In each tilt joint of a small robot, an M4 screw in the far end of a gearhead's 10 mm shaft pulls the shaft toward a ball bearing. This part passes that pull from the shaft's 12 mm shoulder to the bearing's inner ring, whose face lies 3 mm away and runs from 17 to 20.4 mm in diameter. Shoulder, part and inner ring turn together at up to 10 rpm, inside a standing recess of 26 mm bore, and the bearing's outer ring must stay untouched. Four are needed a year.

Shoulder and bearing ring don't overlap: one ends at 12 mm and the other starts at 17. A plain washer has to bridge them and carry the screw's pull across the step. I turn it from stainless 303, which needs no plating on its two working faces.

The outside is 20 mm, so it covers most of the inner ring's face yet stays inside its 20.4 mm edge and can't rub on the outer ring. It also leaves 3 mm all round in the recess.

The bore is 10.1 mm: it slides over the 10 mm shaft and keeps as much of the narrow shoulder as possible in contact. The thickness is the full 3 mm between the two faces. Only the outer corners are chamfered, by 0.3 mm, since a chamfer in the bore would eat into the shoulder's contact.

The part in CadQuery (millimetres):

```python
"""Thrust ring."""

import cadquery as cq

LEAD_IN = 0.3
PILOT_H = 1
COLLAR_Z = 2
STACK_BORE = 10.1
HUB_COLLAR = 20

result = (
    cq.Workplane("XY", origin=(0, 0, -PILOT_H))
    .circle(HUB_COLLAR / 2)
    .extrude(PILOT_H + COLLAR_Z)
    .edges("%CIRCLE")
    .chamfer(LEAD_IN)
    .faces(">Z")
    .workplane()
    .hole(STACK_BORE)
)
```
